Closes the rear of an air gripper's cylinder. Heights are from the body's rear end.

- The body's recess is 26 mm in diameter up to 4.4, then narrows through a cone to the 25 mm bore at 5.3.
- A retaining ring in the body backs the cap at 3.0. The space behind belongs to the machine's locating spigot.
- The opening spring, 7.6 mm outside diameter, needs a seat at 5.5 that keeps it central.
- The rear piston must stop at 8.56. Spring and piston together push the cap back with up to 344 N.
- A 2 mm breather passage enters the bore at 10 and must stay open.
- The room in front is at atmospheric pressure. Dust and oil mist must stay out of it.
- Quantity: 2,000 a year.

Every height the cap must set is measured from the retaining ring, so I turn them all in one chucking from 6061-T6 and anodise the piece.

The flange is 25.9 mm across and 1.2 thick. It has 0.2 mm of end play before the body's step, which gives room to seat the ring. The spring then holds the cap back against it. All of the 344 N goes into the ring, through the flange's rim.

The spigot is 24.9 mm across and brings the front face to 8.56, so the cap is also the piston's stop. It ends below the breather passage.

A pocket of 8 mm diameter holds the spring's foot. The floor under it is 2.5 mm thick.

With no pressure to hold, one O-ring is enough against dirt. Its groove, 22.6 mm in diameter, squeezes a 1.5 mm cord by 0.3 mm, and it lies wholly within the straight bore.

The part in FreeCAD (millimetres):

```python
"""Rear cap, front up. Its rear face is z = 0, which lies 3.0 from the body's rear end."""

from math import radians, tan
import FreeCAD as App
import Part
from FreeCAD import Vector

OPEN_ANGLE = 15
SHUT_ANGLE = -5
BORE_D = 25  # H8 once anodised
RECESS_D = 26  # locating recess 26 H9, 1.5 deep, which runs on as the cap's seat
PIVOT_X = 12.5
RING_Z = 1.8
RING_T = 1.2
CAP_FLANGE_T = 1.2
CAP_GLAND_D = 22.6
CAP_GLAND_W = 2
CAP_GLAND_Z = 2.5
CAP_FLOOR = 2.5
PISTON_PLAY = 0.1
EDGE = 0.3  # lead-in chamfer on turned pieces
PISTON_B_Z = 13
SPRING_HOLE_D = 8
STROKE_B = PIVOT_X * (tan(radians(OPEN_ANGLE)) - tan(radians(SHUT_ANGLE)))
PISTON_D = BORE_D - PISTON_PLAY
CAP_Z = RING_Z + RING_T
CAP_H = round(PISTON_B_Z - STROKE_B - CAP_Z, 2)


def annulus(inner, outer, z, width):
    """A plain ring about the z axis, from z up: the room of a turned groove."""
    base = Vector(0, 0, z)
    return Part.makeCylinder(outer / 2, width, base).cut(Part.makeCylinder(inner / 2, width, base))


def rims(shape, d, *heights):
    """The circular edges of one diameter at these heights."""
    return [e for e in shape.Edges if isinstance(e.Curve, Part.Circle)
            and abs(e.Curve.Radius - d / 2) < 1e-3
            and any(abs(e.Curve.Center.z - z) < 1e-3 for z in heights)]


cap = Part.makeCylinder((RECESS_D - PISTON_PLAY) / 2, CAP_FLANGE_T)
cap = cap.fuse(Part.makeCylinder(PISTON_D / 2, CAP_H)).removeSplitter()
cap = cap.cut(annulus(CAP_GLAND_D, BORE_D, CAP_GLAND_Z, CAP_GLAND_W))
cap = cap.cut(Part.makeCylinder(SPRING_HOLE_D / 2, CAP_H, Vector(0, 0, CAP_FLOOR)))
cap = cap.makeChamfer(EDGE, rims(cap, PISTON_D, CAP_H) + rims(cap, SPRING_HOLE_D, CAP_H)
                      + rims(cap, RECESS_D - PISTON_PLAY, CAP_FLANGE_T))

result = cap
Part.show(result)
```
